This is the foot of a tabletop coffee maker, 50,000 a year, whose glass flask hangs over a burner 76 mm wide at the bottom that slides in along the table from the front and stands under the flask's axis. An 8 mm post with a flat 3 mm from its centre, on the left as seen from the front, stands 92 mm behind that axis and must not turn; its M8 end stops 2 mm above the table, and a nut and spring washer, tightened from below with a 13 mm socket, pull a handle down with 3.1 kN onto a face 22 mm above the table. The loaded maker's centre of mass is 170 mm up and 27 mm behind the flask's axis, it must not tip on a 10 degree slope, and the foot may be 130 mm wide and reach 125 mm behind that axis.

The burner needs an open front, so the base is a horseshoe with 92 mm between its legs, 8 mm clear on each side. Its toes reach 27 mm in front of the flask's axis. That puts them 54 mm ahead of the centre of mass, where 10 degrees needs 170 × tan 10° = 30 mm.

At 50,000 a year I die cast it in zinc and chrome it. The legs are 10 mm high, cored from below to 2.5 mm walls, with 4 degrees of draft.

The post stands in a boss 22 mm high. A solid sleeve runs from the handle's face down to the washer, so the 3.1 kN passes straight through it at about 26 MPa. The sleeve's hole is D-shaped, 9 mm long, with 0.05 mm of play at the flat where it is tightest, and stops the post turning. Below it a pocket, 24 mm across round the nut, admits the socket.

The part in FreeCAD (millimetres):

```python
"""Base."""

import math
import FreeCAD as App
import Part
from FreeCAD import Vector

POST_X = 92
BASE_H, BASE_WALL, BASE_DRAFT, TOE_X = 10, 2.5, 4, -27
OUTER_X, OUTER_R, INNER_X, INNER_R = 41, 57.5, 29, 46
HEEL_X, HEEL_R, BOSS_H = 95, 17, 22
BOSS = [(0, 8), (15.6, 8), (14, 14.5, 15), (10.4, BOSS_H), (0, BOSS_H)]
POCKET_H, SLEEVE_R, SLEEVE_Z = 18, 7.5, 13  # a sleeve under the boss guides the rod and bears the nut
POCKET = [(0, 0), (12.5, 0), (12, 13, 5), (10, POCKET_H, 0.6), (SLEEVE_R + 0.3, POCKET_H, 0.6), (SLEEVE_R, SLEEVE_Z), (0, SLEEVE_Z)]  # takes a 13 mm socket
ROD_D = 8
KEY_PLAY = 0.05
FLAT = 3


def line(a, b):
    return Part.LineSegment(a, b).toShape()


def arc(a, b, c):
    return Part.Arc(a, b, c).toShape()


def revolved(corners):
    """A solid about the post's axis from a section (r, z) or (r, z, radius)."""
    points = [Vector(POST_X + c[0], 0, c[1]) for c in corners]
    bends = []  # start, middle and end of each corner
    for i, corner in enumerate(corners):
        p = points[i]
        if len(corner) == 2:
            bends.append((p, p, p))
            continue
        radius = corner[2]
        back = (points[i - 1] - p).normalize()
        ahead = (points[(i + 1) % len(points)] - p).normalize()
        half = back.getAngle(ahead) / 2
        reach = radius / math.tan(half)
        middle = p + (back + ahead).normalize() * (radius / math.sin(half) - radius)
        bends.append((p + back * reach, middle, p + ahead * reach))
    edges = []
    for i, (start, middle, end) in enumerate(bends):
        if len(corners[i]) == 3:
            edges.append(arc(start, middle, end))
        edges.append(line(end, bends[(i + 1) % len(bends)][0]))
    face = Part.Face(Part.Wire(edges))
    return face.revolve(Vector(POST_X, 0, 0), Vector(0, 0, 1), 360)


def horseshoe_section(toe, inset, z):
    outer, inner, heel = OUTER_R - inset, INNER_R + inset, HEEL_R - inset
    # the fillets between heel and bow are centred at (OUTER_X + u, +-v)
    bow_reach, heel_reach, gap = OUTER_R + 1.5, HEEL_R + 1.5, HEEL_X - OUTER_X
    u = (gap**2 + bow_reach**2 - heel_reach**2) / (2 * gap)
    v = math.sqrt(bow_reach**2 - u**2)
    bow_x, bow_y = OUTER_X + u * outer / bow_reach, v * outer / bow_reach
    heel_x, heel_y = HEEL_X + (u - gap) * heel / heel_reach, v * heel / heel_reach
    diagonal = outer * math.sqrt(0.5)
    centre = Vector(OUTER_X + u, v, z)
    to_bow = Vector(bow_x, bow_y, z) - centre
    to_heel = Vector(heel_x, heel_y, z) - centre
    neck = centre + (to_bow + to_heel).normalize() * (1.5 + inset)
    return Part.Wire([
        line(Vector(toe, -outer, z), Vector(OUTER_X, -outer, z)),
        arc(Vector(OUTER_X, -outer, z), Vector(OUTER_X + diagonal, -diagonal, z), Vector(bow_x, -bow_y, z)),
        arc(Vector(bow_x, -bow_y, z), Vector(neck.x, -neck.y, z), Vector(heel_x, -heel_y, z)),
        arc(Vector(heel_x, -heel_y, z), Vector(HEEL_X + heel, 0, z), Vector(heel_x, heel_y, z)),
        arc(Vector(heel_x, heel_y, z), neck, Vector(bow_x, bow_y, z)),
        arc(Vector(bow_x, bow_y, z), Vector(OUTER_X + diagonal, diagonal, z), Vector(OUTER_X, outer, z)),
        line(Vector(OUTER_X, outer, z), Vector(toe, outer, z)),
        line(Vector(toe, outer, z), Vector(toe, inner, z)),
        line(Vector(toe, inner, z), Vector(INNER_X, inner, z)),
        arc(Vector(INNER_X, inner, z), Vector(INNER_X + inner, 0, z), Vector(INNER_X, -inner, z)),
        line(Vector(INNER_X, -inner, z), Vector(toe, -inner, z)),
        line(Vector(toe, -inner, z), Vector(toe, -outer, z)),
    ])


def horseshoe(inset, height):
    """A solid horseshoe, narrowing upwards by BASE_DRAFT."""
    toe = TOE_X + 2 * inset
    draft = height * math.tan(math.radians(BASE_DRAFT))
    bottom = horseshoe_section(toe, inset, 0)
    top = horseshoe_section(toe + draft, inset + draft, height)
    return Part.makeLoft([bottom, top], True, True)


def fillet_top(shape, height, radius):
    """Round all the edges that lie at the given height."""
    edges = [e for e in shape.Edges if e.CenterOfMass.z > height - 0.001]
    return shape.makeFillet(radius, edges)


def d_section(z, play):
    """The rod's D-shaped section at height z, with play all round."""
    r, flat = ROD_D / 2 + play, FLAT + play
    half = math.sqrt(r**2 - flat**2)
    right, left = Vector(POST_X + half, flat, z), Vector(POST_X - half, flat, z)
    return Part.Wire([line(right, left), arc(left, Vector(POST_X, -r, z), right)])


# the cored underside
hollow_h = BASE_H - BASE_WALL
hollow = fillet_top(horseshoe(BASE_WALL, hollow_h), hollow_h, 1)

# sloping toes
toe_y = -2 * OUTER_R
toes = Part.Face(Part.makePolygon([
    Vector(TOE_X - 1, toe_y, 0),
    Vector(TOE_X + 5, toe_y, BASE_H + 1),
    Vector(TOE_X - 1, toe_y, BASE_H + 1),
    Vector(TOE_X - 1, toe_y, 0),
])).extrude(Vector(0, 4 * OUTER_R, 0))

# D-hole, widening downwards by 1 degree
d_hole = Part.makeLoft(
    [
        d_section(BOSS_H, KEY_PLAY),
        d_section(SLEEVE_Z, KEY_PLAY + (BOSS_H - SLEEVE_Z) * math.tan(math.radians(1))),
    ],
    True,
)

base = fillet_top(horseshoe(0, BASE_H).cut(toes), BASE_H, 2)
base = base.fuse(revolved(BOSS))
base = base.cut(revolved(POCKET))
base = base.cut(hollow)
base = base.cut(d_hole)

result = base
Part.show(result)
```
